Design the short axle on which an undriven wheel of a 10 t rail cart turns. It rotates with the wheel, between two bearings.

- Wheel: bore 70, 100 long, pressed on from the outer side, with a 20 wide keyway.
- Bearings: bore 60, 28 wide. Measured from the wheel's middle, the inner one starts at 68 and the outer one at 70. Circlips hold their inner rings.
- Inner seal: its lip runs on 80 diameter, 59 from the wheel's middle, and is pushed on from the bearing's side.
- A separate spacer fills the gap between wheel and outer bearing.
- The inner end must stay within 116.
- Load: 72 kN on the wheel at worst, with 5 kN sideways at 150 radius. 26 rpm.
- 120 a year.

A rotating axle sees its bending reverse every turn, so I size it by the wheel seat. The bearings' centres lie 84 and 82 from the middle. The worst reaction is about 40 kN, which makes 3.4 kN m, or 114 MPa at a 70 seat with its keyway. Where the outer 60 journal begins it is 66 MPa. C45, quenched and tempered, bears both.

The axle is 210 long, turned, then ground on its seats between centres. An 80 collar stops the wheel on the inner side and serves as the seal's track; its 7 long taper to 74 keeps the lip from folding. The outer side has no collar, since the wheel must pass.

The seat is 0.06 oversize for a press fit, with a 4 long lead. Fillets of 1.2 and 1.6 ease the steps. Grooves of 57 diameter take the circlips, with 5.9 of steel beyond them.

The model, in build123d:

```python
"""Idle axle."""

import math
from build123d import *

WHEEL_HALF = 50
SEAT_D, SEAT_GRIP = 70, 0.06  # wheel seat H7/s6
BEARING_D = 60
BEARING_W = 28
JOURNAL_GRIP = 0.02
LAND_D, LAND_NOSE_D, LAND_LEAD = 80, 74, 7  # collar where the inner seal runs, and its taper
HOUSING_AT = 54
HOUSING_SHOULDER = 14
FLOAT = 2  # gap between the outer bearing and the shoulder in its housing; on the axle it sits against the spacer
INNER_BEARING_AT = HOUSING_AT + HOUSING_SHOULDER
OUTER_BEARING_AT = INNER_BEARING_AT + FLOAT
CLIP_SLOT = 2.15
CLIP_DEPTH = 1.5
CLIP_EDGE = 8
AXLE_OUT = OUTER_BEARING_AT + BEARING_W + CLIP_EDGE
AXLE_IN = INNER_BEARING_AT + BEARING_W + CLIP_EDGE
CENTRE_D = 8  # 60 degree centres in the axles' ends
WHEEL_KEY = (20, 12, 80, 7.5, 4.9)
Y = Vector(0, 1, 0)
Z = Vector(0, 0, 1)
UP = (Align.CENTER, Align.CENTER, Align.MIN)


def outline(corners):
    """A closed sketch through corners (x, y), or (x, y, radius) where one is rounded."""
    with BuildSketch() as sketch:
        with BuildLine():
            Polyline(*[corner[:2] for corner in corners], close=True)
        make_face()
        for x, y, radius in (corner for corner in corners if len(corner) == 3):
            fillet(sketch.vertices().sort_by_distance((x, y, 0))[0], radius)
    return sketch.sketch


def turned(corners):
    """A half section (radius, z) revolved about z."""
    with BuildPart() as body:
        revolve(Plane.XZ * outline(corners), Axis.Z)
    return body.part


def ring(bore, outside, height):
    with BuildPart() as body:
        Cylinder(outside / 2, height, align=UP)
        Hole(bore / 2)
    return body.part


def key_seat(key, shaft_d, z):
    """The closed keyway that a parallel key lies in, on the +y side of a shaft along z."""
    width, _, length, depth, _ = key
    with BuildPart() as seat:
        with BuildSketch(Plane((0, shaft_d / 2 - depth, z), x_dir=Z, z_dir=Y)):
            SlotOverall(length, width)
        extrude(amount=2 * depth)
    return seat.part


JOURNAL_R, SEAT_R = (BEARING_D + JOURNAL_GRIP) / 2, (SEAT_D + SEAT_GRIP) / 2
AXLE_OUTER_SIDE = [(JOURNAL_R - 1, AXLE_OUT), (JOURNAL_R, AXLE_OUT - 2), (JOURNAL_R, WHEEL_HALF - 1, 1.2), (SEAT_R - 1, WHEEL_HALF - 1), (SEAT_R, WHEEL_HALF - 5),
                   (SEAT_R, -WHEEL_HALF, 1.6), (LAND_D / 2 - 0.5, -WHEEL_HALF), (LAND_D / 2, -WHEEL_HALF - 0.5)]
AXLE_INNER_SIDE = [(LAND_D / 2, LAND_LEAD - INNER_BEARING_AT), (LAND_NOSE_D / 2, -INNER_BEARING_AT), (JOURNAL_R, -INNER_BEARING_AT, 1.2), (JOURNAL_R, 2 - AXLE_IN), (JOURNAL_R - 1, -AXLE_IN)]
BEARING_GROOVES = [(BEARING_D, OUTER_BEARING_AT + BEARING_W), (BEARING_D, -INNER_BEARING_AT - BEARING_W - CLIP_SLOT)]  # shaft, lower flank
IDLE_KEYS = [(WHEEL_KEY, SEAT_D, 0)]  # key, shaft, middle
CENTRE_DEPTH = CENTRE_D / 2 / math.tan(math.radians(30))
profile = AXLE_OUTER_SIDE + AXLE_INNER_SIDE
grooves = BEARING_GROOVES
keys = IDLE_KEYS

top, bottom = profile[0][1], profile[-1][1]
with BuildPart() as shaft:
    add(turned([(0, top - CENTRE_DEPTH), (CENTRE_D / 2, top), *profile, (CENTRE_D / 2, bottom), (0, bottom + CENTRE_DEPTH)]))
    for diameter, z in grooves:
        with Locations((0, 0, z)):
            add(ring(diameter - 2 * CLIP_DEPTH, diameter + 1, CLIP_SLOT), mode=Mode.SUBTRACT)
    for key in keys:
        add(key_seat(*key), mode=Mode.SUBTRACT)

result = shaft.part
```
